- Five a year, for the underside of a small robot's deck: the fixed half of a sprung caster suspension.
- Datum: pivot axis, mm. The deck's underside is 13 above it; the deck is 4 thick.
- The arm turns on a sleeve 12 long, held by an M3 × 30 screw with a 4 high lock nut. The arm's hub has a radius of 5.
- A coil spring, 5.8 inside, stands on the arm 26 behind the pivot and needs a seat 10 above the pivot. It pushes up with 2.9 N at rest and nearly 5 N when compressed.
- When the robot is lifted, the arm's tail strikes upward 12 ahead of the pivot with about 6 N, also at 10 above it.
- Two 2.9 × 13 tapping screws come down through the deck, 10.5 behind the pivot and 9 to each side.

The mount has to hold a pivot, seat a spring and stop the arm's tail. One printed piece in PA12 keeps these three places true to each other, and nylon takes tapping screws well.

Two cheeks stand 12 mm apart, so they clamp the sleeve's ends. Each is 6 mm thick, which leaves 1.8 mm of wall around a 2.3 mm pilot hole. The screws have 9 mm left below the deck, and the pilots are 10 mm deep. Over both cheeks the mount is 24 mm wide, so the 30 mm pivot screw still passes fully through its nut.

A 3 mm plate joins the cheeks and runs on as a 12 mm wide tongue, to the spring at one end and over the tail at the other. Both push upward, and the tongue lies against the deck, so it is only squeezed and can stay thin.

A tapered spigot, 2.5 mm long, centres the spring. The cheeks' lower inner edges are chamfered to guide the arm in.

The model, in CadQuery:

```python
"""Arm mount."""

import math
import cadquery as cq

DECK_Z = 44
M3 = 3
M3_HOLE = 3.4
ARM_Z = 31
ARM_HUB_R = 5
TAIL_L = 12
PIVOT_L = 12
MOUNT_T, CHEEK_T, CHEEK_BACK, MOUNT_SCREW_Y, MOUNT_PILOT = 3, 6, 14, 10.5, (2.3, 10)
COIL_Y = 26
COIL_D = 7
SPIGOT_D, SPIGOT_H = 5.2, 2.5
MOUNT_Z = DECK_Z - MOUNT_T - ARM_Z


def polar(radius, angle):
    return radius * math.cos(math.radians(angle)), radius * math.sin(math.radians(angle))


MOUNT_SCREWS = [(side * (PIVOT_L + CHEEK_T) / 2, MOUNT_SCREW_Y) for side in (1, -1)]

width, top = PIVOT_L + 2 * CHEEK_T, MOUNT_Z + MOUNT_T

# cheeks, chamfered along the lower inside edges
cheeks = (
    cq.Workplane("YZ")
    .moveTo(-ARM_HUB_R, MOUNT_Z)
    .lineTo(-ARM_HUB_R, 0)
    .threePointArc(polar(ARM_HUB_R, (180 + 295) / 2), polar(ARM_HUB_R, 295))
    .lineTo(CHEEK_BACK, 1)
    .lineTo(CHEEK_BACK, MOUNT_Z)
    .close()
    .moveTo(0, 0)
    .circle(M3_HOLE / 2)
    .extrude(width / 2, both=True)
    .cut(cq.Workplane("XY").box(PIVOT_L, 2 * CHEEK_BACK, 2 * MOUNT_Z))
    .edges()
    .filter(lambda e: abs(abs(e.Center().x) - PIVOT_L / 2) < 0.01 and e.Center().z < -1)
    .chamfer(0.5)
)

# plate under the deck
plate = cq.Workplane("XY", origin=(0, (CHEEK_BACK - ARM_HUB_R) / 2, MOUNT_Z)).box(
    width, CHEEK_BACK + ARM_HUB_R, MOUNT_T, centered=(True, True, False)
)
strip = (
    cq.Workplane("XY", origin=(0, (COIL_Y - TAIL_L) / 2 + 1, MOUNT_Z))
    .box(PIVOT_L, COIL_Y + TAIL_L + COIL_D, MOUNT_T, centered=(True, True, False))
    .edges("|Z")
    .fillet(2)
)

# coil spigot
spigot = cq.Workplane(
    obj=cq.Solid.makeCone(
        SPIGOT_D / 2 - 0.5, SPIGOT_D / 2, SPIGOT_H, pnt=cq.Vector(0, COIL_Y, MOUNT_Z - SPIGOT_H)
    )
)

mount = (
    cheeks.union(plate.union(strip))
    .union(spigot)
    .faces(">Z")
    .workplane(origin=(0, 0, top))
    .pushPoints(MOUNT_SCREWS)
    .cskHole(MOUNT_PILOT[0], M3, 90, depth=MOUNT_PILOT[1])
)

result = mount
```
